This body carries a rotary feedthrough under a vacuum reactor. Heights count from the reactor's underside, angles from the water supply. 200 a year.

- Reactor: recess 90 H7, 4 deep; three M12, 120° apart on 150; clamp plates reach in to 64.5 radius; O-ring 100 x 4.
- Shaft: 39 mm at the mouth.
- Pole rings 79.98, at 13.9–29.9 and 35.1–51.1, with water grooves centred at 21.9 and 43.1. The first has a 69.9 neck down to 6.9, with an O-ring 67 x 2.
- Bearings 80, at 63–81 and 145–163.
- Motor housing at 169: spigot 79.98 x 6; six M5 on 129 from 40°; water through O-rings 8 x 2 at 49 radius, 0° and 200°.
- Cover plate 40 x 40 at 0°, height 32.5; two M3, 30 apart across the axis.
- Purge fitting, 12 mm weld foot, at 90°, height 38.
- Stack clamped with 10 kN. Water 6 bar; ammonia; vacuum.
- Water leaking past the first pole must drain outside.

Vacuum, ammonia and a weld point to 316L, and turning from bar gives dense walls. One 80.02 mm bore, open at the rear, takes poles and bearings in line; it steps to 70.02 for the neck's O-ring, which is squeezed (2 - 1.51)/2 = 25%.

Water runs in two 5 mm galleries, gun-drilled 150 mm deep from the rear face. They keep 4 mm of wall at the 111 mm waist. Cross holes of 4 mm lead to the pole grooves and open into ramped undercuts, so the O-rings pass no sharp edge. At 0° they end on a flat for the cover plate; at 200° they take M8 x 1 taper plugs, for which the 126 mm barrel gives depth.

The barrel's 1.5 mm root fillet ends at 64.5 radius, where the clamp plates start. Arc slots 16 mm wide take the M12 screws. Three 2 mm weep holes at 150° drain leaks: two on either side of the first pole, at heights 13.6 and 32.5, and one behind the second, at 53. With the first two alone, water that passes the second pole's rear O-ring, at 48.3, has no drain and runs to the bearing at 63. The third weep opens into a ramped undercut too, since the poles' O-rings pass it on their way in. A slanted 2.5 mm drilling brings purge gas to the space before the first pole.

The model, in build123d:

```python
"""Housing."""

from math import cos, dist, radians, sin
from build123d import *

M3 = (3, 0.5)
M5 = (5, 0.8)
R_1_8, R_3_8, R_1_2 = (9.73, 0.907), (16.66, 1.337), (20.96, 1.814)  # pipe threads, ISO 7-1: taper R in parallel Rp
PLUG_THREAD = (8, 1)
FLANGE_D, FLANGE_T, ROOT_R = 180, 12, 1.5
BARREL_D, BARREL_END = 126, 63
WAIST_D, WAIST_START, WAIST_END = 111, 72, 134
LAND_D, LAND_START, HOUSING_L = 141, 152, 169
SLOT_R, SLOT_W, SLOT_ARC, SLOT_CHAMFER = 75, 16, 26, 0.4
SLOT_ANGLES = (-38, 64, 193)  # they take three screws 120 degrees apart, at -47, 73 and 193
REGISTER_D, REGISTER_H = 89.97, 3  # centres the unit in the reactor's 90 H7 recess
FLANGE_SEAL_D, FLANGE_GROOVE_W, FLANGE_GROOVE_H = 101, 5.4, 3  # stretches an O-ring 100 x 4, which so stays in
THROAT_D, PLENUM_D, PLENUM_Z, BORE_D = 41, 70.02, 1, 80.02
LEAD_IN, LEAD_IN_L = 1.6, 2  # a bore's mouth widens for the O-rings
UNDERCUT_D, UNDERCUT_RAMP = 81.2, 1.1  # the O-rings pass every drilled mouth untouched
WEEP_ANGLE, WEEP_D, WEEP_SLANT, WEEP_L = 150, 2, 15, 26  # water that passes a pole's O-ring drains to the outside
REAR_WEEP_Z = 53  # behind the second pole, ahead of the bearing
PURGE_ANGLE, PURGE_Z, PURGE_R, PURGE_SEAT_D = 90, 38, 62, 17  # from its floor, the seat's rim rises at 45 degrees
PURGE_HOLE_D, PURGE_HOLE_L, PURGE_SLANT = 2.5, 45.6, 52  # from the fitting to the plenum
PURGE_SPOT_D, PURGE_SPOT_H = 4, 3  # spot face square to that drilling, under the fitting's foot
WATER_ANGLES = (0, 200)  # supply, return
GALLERY_R, GALLERY_D, GALLERY_L, CROSS_D = 49, 5, 150, 4
PLUG_TAP = 11
PLUG_SINK_D = 8.8
SEAT_D, SEAT_H = 12, 1.5  # recess for an O-ring 8 x 2
FLAT_R = 59.5
PLATE_Z = 32.5
PLATE_SCREWS = [(0, -15), (0, 15)]
PLATE_TAP = 6.5
BOLT_R, BOLT_ANGLES, BOLT_TAP = 64.5, range(40, 360, 60), 11
POLE_L = 16
MAGNET_T = 5
CAGE_T = MAGNET_T + 0.2  # the thickest magnet stays clear of the clamping force
CAGE_Z = PLATE_Z - CAGE_T / 2
POLE_Z = (CAGE_Z - POLE_L, CAGE_Z + CAGE_T)
CHANNEL_Z = [z + POLE_L / 2 for z in POLE_Z]
UP = (Align.CENTER, Align.CENTER, Align.MIN)


def corners(profile):
    """The profile's points, with its chamfers cut."""
    points = []
    for k, (d, z, *cut) in enumerate(profile):
        if not cut:
            points.append((d, z))
            continue
        for d1, z1, *_ in (profile[k - 1], profile[(k + 1) % len(profile)]):
            share = cut[0] / dist((d / 2, z), (d1 / 2, z1))
            points.append((d + (d1 - d) * share, z + (z1 - z) * share))
    return points


def section(profile):
    with BuildSketch(Plane.XZ, mode=Mode.PRIVATE) as half:
        Polygon(*[(d / 2, z) for d, z in corners(profile)], align=None)
    return half.sketch


def band(outside, bore, start, end, *cut):
    return [(bore, start, *cut), (outside, start, *cut), (outside, end, *cut), (bore, end, *cut)]


def undercut(z, hole_d):
    """Profile of a shallow, ramped groove in the housing's bore, round a drilled mouth."""
    half = hole_d / 2 + 0.2
    return [(BORE_D, z + half + UNDERCUT_RAMP), (UNDERCUT_D, z + half), (UNDERCUT_D, z - half), (BORE_D, z - half - UNDERCUT_RAMP)]


def polar(r, angles):
    return [(r * cos(radians(a)), r * sin(radians(a))) for a in angles]


def radial(angle, r, z):
    """A place on the side, its Z pointing outward."""
    return Rot(0, 0, angle) * Pos(r, 0, z) * Rot(0, 90, 0)


def hole(d, depth):
    Cylinder(d / 2, depth, align=(Align.CENTER, Align.CENTER, Align.MAX), mode=Mode.SUBTRACT)


def tap_drill(thread):
    return {R_1_8: 8.8, R_3_8: 15.25, R_1_2: 19}.get(thread, round(thread[0] - thread[1], 2))


def tap_room(thread):
    """Drilled depth under a blind thread."""
    return min(2.5 * thread[1], 3)


def tapped(thread, depth):
    hole(thread[0], depth)
    hole(tap_drill(thread), depth + tap_room(thread))


HOUSING = [(THROAT_D, -REGISTER_H, 0.5), (REGISTER_D, -REGISTER_H, 0.8), (REGISTER_D, 0),
           (FLANGE_D, 0, 0.5), (FLANGE_D, FLANGE_T, 0.5), (BARREL_D, FLANGE_T), (BARREL_D, BARREL_END),
           (WAIST_D, WAIST_START), (WAIST_D, WAIST_END), (LAND_D, LAND_START), (LAND_D, HOUSING_L, 0.5),
           (BORE_D + LEAD_IN, HOUSING_L), (BORE_D, HOUSING_L - LEAD_IN_L), (BORE_D, POLE_Z[0]),
           (PLENUM_D + LEAD_IN, POLE_Z[0]), (PLENUM_D, POLE_Z[0] - LEAD_IN_L), (PLENUM_D, PLENUM_Z), (THROAT_D, PLENUM_Z)]
FLANGE_GROOVE = band(FLANGE_SEAL_D + 2 * FLANGE_GROOVE_W, FLANGE_SEAL_D, 0, FLANGE_GROOVE_H)
UNDERCUTS = [undercut(REAR_WEEP_Z, WEEP_D), undercut(CHANNEL_Z[1], CROSS_D), undercut(PLATE_Z, WEEP_D), undercut(CHANNEL_Z[0], CROSS_D)]
PLUGS = [radial(WATER_ANGLES[1], BARREL_D / 2, z) for z in CHANNEL_Z]
WEEPS = [radial(WEEP_ANGLE, BORE_D / 2 - 1, z) * Rot(0, -slant, 0) * Pos(0, 0, WEEP_L)
         for z, slant in ((POLE_Z[0] - 0.3, WEEP_SLANT), (PLATE_Z, 0), (REAR_WEEP_Z, 0))]  # from between vacuum seal and water seal; from the magnets; from behind the second pole
PURGE_HOLE = radial(PURGE_ANGLE, PURGE_R, PURGE_Z) * Rot(0, -PURGE_SLANT, 0)

with BuildPart() as housing:
    revolve(section(HOUSING))
    root = housing.edges().filter_by(GeomType.CIRCLE).filter_by_position(Axis.Z, FLANGE_T, FLANGE_T)
    fillet(root.sort_by(SortBy.RADIUS)[0], ROOT_R)
    for groove in (FLANGE_GROOVE, *UNDERCUTS):
        revolve(section(groove), mode=Mode.SUBTRACT)
    with BuildSketch():
        for angle in SLOT_ANGLES:
            SlotArc(Edge.make_circle(SLOT_R, start_angle=angle - SLOT_ARC / 2, end_angle=angle + SLOT_ARC / 2), SLOT_W)
    extrude(amount=FLANGE_T, mode=Mode.SUBTRACT)
    chamfer(housing.edges(Select.LAST).filter_by(GeomType.CIRCLE), SLOT_CHAMFER)
    with Locations((0, 0, HOUSING_L)):
        with Locations(*polar(BOLT_R, BOLT_ANGLES)):
            tapped(M5, BOLT_TAP)
        with Locations(*polar(GALLERY_R, WATER_ANGLES)):
            hole(SEAT_D, SEAT_H)
            hole(GALLERY_D, GALLERY_L)
    with Locations(radial(0, FLAT_R, FLANGE_T)):
        Box(WAIST_START, BARREL_D, 10, align=(Align.MAX, Align.CENTER, Align.MIN), mode=Mode.SUBTRACT)
    with Locations(radial(0, FLAT_R, PLATE_Z)), Locations(*PLATE_SCREWS):
        tapped(M3, PLATE_TAP)
    with Locations(*[radial(a, FLAT_R, z) for a in WATER_ANGLES for z in CHANNEL_Z]):
        hole(CROSS_D, FLAT_R - BORE_D / 2 + 1)
    with Locations(*PLUGS):
        tapped(PLUG_THREAD, PLUG_TAP)
        CounterSinkHole(PLUG_THREAD[0] / 2, PLUG_SINK_D / 2, PLUG_TAP, counter_sink_angle=90)
    with Locations(*WEEPS):
        hole(WEEP_D, WEEP_L)
    with Locations(radial(PURGE_ANGLE, PURGE_R, PURGE_Z)):
        Cone(PURGE_SEAT_D / 2, PURGE_SEAT_D / 2 + 2, 2, align=UP, mode=Mode.SUBTRACT)
    with Locations(PURGE_HOLE):
        CounterBoreHole(PURGE_HOLE_D / 2, PURGE_SPOT_D / 2, PURGE_SPOT_H, PURGE_HOLE_L)

result = housing.part
```
